- Five motor and earth leads come up through a robot's turning waist. Their twist must end at a clamp on the turret's deck, before it reaches the motor plugs and the earth lug.
- Datum: waist axis at deck level; x forward, y left, z up.
- The clamp is a rubber grommet for a slot 56 × 24 mm with round ends, in a 5 mm panel. The slot is long in x, centred at x 0, z 52, and its inner face is at y 68.
- Two M8 threads in the deck at x −48 and −30, y 96. The flat pad round them spans about x −60 to −18 and reaches y 110. Forward of it the deck falls away.
- A motor's flank stands at y 65, for x below −40.
- Load: allow 100 N on the leads, along y.
- Weld spatter and dust.
- Yearly need: 1,500.

An upright panel beside a flat pad calls for a plain angle: 5 mm S235, laser cut, bent once at 5 mm inside radius, and painted.

The upright stands from y 68 to 73, which clears the motor by 3 mm. It is 96 mm wide and 72 high, and leaves 8 mm of steel above the slot. The foot is 42 mm deep.

Both threads lie at one end, so the foot runs on past the pad and carries most of the slot as an overhang. 100 N at 52 mm height tips the angle with 5,200 N mm. From the pad's edge, 14 mm beyond the screws, that puts 371 N on the two M8 screws together, which is little for them. If only the 40 mm above the pad held the upright, it would bend at 100 × 47 / 167 = 28 MPa.

Holes of 9 mm let the bracket shift slightly before it is tightened.

The part in CadQuery (millimetres):

```python
"""Lead bracket. Here z counts from the underside of the robot's base, so the deck lies at z 395."""

import cadquery as cq

M8_CLEARANCE = 9
DECK = 395
BRACKET_THICK, BRACKET_BEND = 5, 5
GUIDE_SCREWS = [(-48, -96), (-30, -96)]
RELIEF_X, RELIEF_Y, RELIEF_Z = (-58, 38), (68, 110), DECK + 52  # the lead bracket, on the motors' side
RELIEF_WINDOW = (56, 24)
RELIEF_SCREWS = [(x, -y) for x, y in GUIDE_SCREWS]

(x0, x1), (y0, y1), z, t, top = RELIEF_X, RELIEF_Y, DECK, BRACKET_THICK, RELIEF_Z + 20
outer = BRACKET_BEND + t

bracket = (
    cq.Workplane("YZ", origin=(x0, 0, 0))
    .moveTo(y1, z)
    .lineTo(y0 + outer, z)
    .tangentArcPoint((y0, z + outer), relative=False)
    .lineTo(y0, top)
    .lineTo(y0 + t, top)
    .lineTo(y0 + t, z + outer)
    .tangentArcPoint((y0 + outer, z + t), relative=False)
    .lineTo(y1, z + t)
    .close()
    .extrude(x1 - x0)
)

# Openings that the laser cuts with the outline.
window = cq.Workplane("XZ", origin=(0, y0, RELIEF_Z)).slot2D(*RELIEF_WINDOW).extrude(-t)
screws = (
    cq.Workplane("XY", origin=(0, 0, z))
    .pushPoints(RELIEF_SCREWS)
    .circle(M8_CLEARANCE / 2)
    .extrude(t)
)

result = bracket.cut(window).cut(screws)
```
